Datum: the gearbox's parting plane, heights outward along the wheel axis in mm.
- Last gear of a small drive; it also carries and turns the wheel.
- Driven by a nylon pinion: 14 teeth, module 0.5, shifted +0.2, 11.25 away, from 5.0 to 8.05. Step 31 to 14.
- A fixed steel pin, 2 across, stands on the axis and ends at 11.8.
- The casing has a bore of 6.2 from 8.2 to 10.4. Another gear ends at 5.2.
- Room inside the casing: radius 10.
- The wheel hub starts at 10.9 and takes a shaft 5.4 across with flats 3.7 apart, up to 7.8 deep.
- 220 rpm; 0.08 N m stalled; up to 6 N on the wheel, in its middle plane at 27.
- Greased; 6,000 a year.

Gear and wheel shaft are one moulding, so there is no joint between them to slip. Acetal suits the nylon pinion and slides well in the casing.

The 31 teeth are shifted −0.2 to match the pinion and keep the 11.25 distance. The face is 2.3 wide. At stall a tooth carries 80 / 7.75 = 10.3 N, about 30 MPa with a form factor of 0.3.

A 6 mm journal runs in the casing's bore, and a 2.12 bore runs on the pin and ends at height 12.3, past the pin's end. Low collars on both faces take the thrust. The gate lies in a well 0.6 deep beside the inner one.

From 10.9 to 18.4 two flats drive the wheel. At their foot 6 N on the wheel gives 97 N mm over 9.9 mm³, or 10 MPa. The shaft tapers 0.6 degrees for the mould, and its end is cored 1.7 across to even out the wall.

CAD program (CadQuery, mm):

```python
"""Output gear."""

import math
import cadquery as cq

LOW_DRAFT = 0.6  # in seats and on thin walls
BOX_HALF = 9.4
BOX_WALL = 1.2
BOX_INSIDE = BOX_HALF - BOX_WALL
PIN_D = 2
WHEEL_PIN_L = 20  # it reaches past the wheel shaft's shoulder
PIN_PLAY = 0.12
SHAFT_D, SHAFT_FLATS = 5.4, 3.7  # the usual wheel seat of a TT gearmotor
JOURNAL_D = 6
SHAFT_SHOULDER = BOX_HALF + 1.5
SHAFT_END = BOX_HALF + 9
MODULE = 0.5
PRESSURE_ANGLE = 20
BACKLASH = 0.06  # taken off each tooth
OUTPUT_T = 31
SHIFT_SLOW = 0.2
END_PLAY = 0.15
SECOND_Z = (-1.3, -1.1, 0.95, 5.2)  # collar, wheel from and to, end of the pinion
OUTPUT_Z = (SECOND_Z[3] + END_PLAY, 5.6, 7.9, BOX_INSIDE - END_PLAY)
GATE_WELL_D, GATE_WELL_DEPTH = 2.4, 0.6  # in a wheel's back, beside its thrust collar: the gate's vestige stays under the face
OUTPUT_GATE_R = 4.8


def polar(r, degrees):
    return r * math.cos(math.radians(degrees)), r * math.sin(math.radians(degrees))


def can_section(z, radius, half_flats):
    """The wheel shaft's section: a circle with two flats."""
    x = math.sqrt(radius**2 - half_flats**2)
    return (
        cq.Workplane("XY", origin=(0, 0, z))
        .moveTo(-x, -half_flats)
        .lineTo(x, -half_flats)
        .threePointArc((radius, 0), (x, half_flats))
        .lineTo(-x, half_flats)
        .threePointArc((-radius, 0), (-x, -half_flats))
        .close()
    )


def gear_outline(z, teeth, shift=0.0, first=0.0, addendum=1.0):
    """Involute teeth, the first of them at the given angle."""
    angle = math.radians(PRESSURE_ANGLE)
    base = MODULE * teeth / 2 * math.cos(angle)
    root, tip = MODULE * (teeth / 2 - 1.25 + shift), MODULE * (teeth / 2 + addendum + shift)
    middle = (base + tip) / 2

    def half(r):
        local = math.acos(min(base / r, 1))
        thickness = MODULE * (math.pi / 2 + 2 * shift * math.tan(angle)) - BACKLASH
        return math.degrees(thickness / (MODULE * teeth) + math.tan(angle) - angle - math.tan(local) + local)

    outline = cq.Workplane("XY", origin=(0, 0, z)).moveTo(*polar(root, first - half(base)))
    for k in range(teeth):
        at = first + k * 360 / teeth
        if k > 0:
            outline = outline.lineTo(*polar(root, at - half(base)))
        outline = (
            outline.lineTo(*polar(base, at - half(base)))
            .threePointArc(polar(middle, at - half(middle)), polar(tip, at - half(tip)))
            .lineTo(*polar(tip, at + half(tip)))
            .threePointArc(polar(middle, at + half(middle)), polar(base, at + half(base)))
            .lineTo(*polar(root, at + half(base)))
        )
    return outline.close()


def cylinder(r, low, high):
    return cq.Workplane("XY", origin=(0, 0, low)).circle(r).extrude(high - low)


def pin_bore(low, high):
    """A running bore for a gear pin, with a lead-in at its lower end."""
    r = (PIN_D + PIN_PLAY) / 2
    return (
        cq.Workplane("XZ")
        .polyline([(0, low), (r + 0.3, low), (r, low + 0.3), (r, high), (0, high)])
        .close()
        .revolve(360, (0, 0), (0, 1))
    )


def gate_well(r, back):
    """Sinks a pin gate into the back of a wheel."""
    well = cq.Solid.makeCone(GATE_WELL_D / 2, GATE_WELL_D / 2 - 0.2, GATE_WELL_DEPTH, pnt=cq.Vector(r, 0, back))
    return cq.Workplane(obj=well)


collar, low, high, top = OUTPUT_Z

# two flats drive the wheel
shaft = (
    can_section(SHAFT_SHOULDER, SHAFT_D / 2, SHAFT_FLATS / 2)
    .extrude(SHAFT_END - SHAFT_SHOULDER, taper=LOW_DRAFT)
    .faces(">Z")
    .edges()
    .chamfer(0.3)
)

result = (
    gear_outline(low, OUTPUT_T, -SHIFT_SLOW)
    .extrude(high - low)
    .union(cylinder(3.9, high, top))  # thrust collars
    .union(cylinder(3.4, collar, low))
    .union(cylinder(JOURNAL_D / 2, collar, SHAFT_SHOULDER))
    .union(shaft)
    .cut(pin_bore(collar, WHEEL_PIN_L - BOX_INSIDE + 0.5))
    .cut(gate_well(OUTPUT_GATE_R, low))
    .cut(cylinder(0.85, SHAFT_END - 4.5, SHAFT_END))  # cored for an even wall
)
```
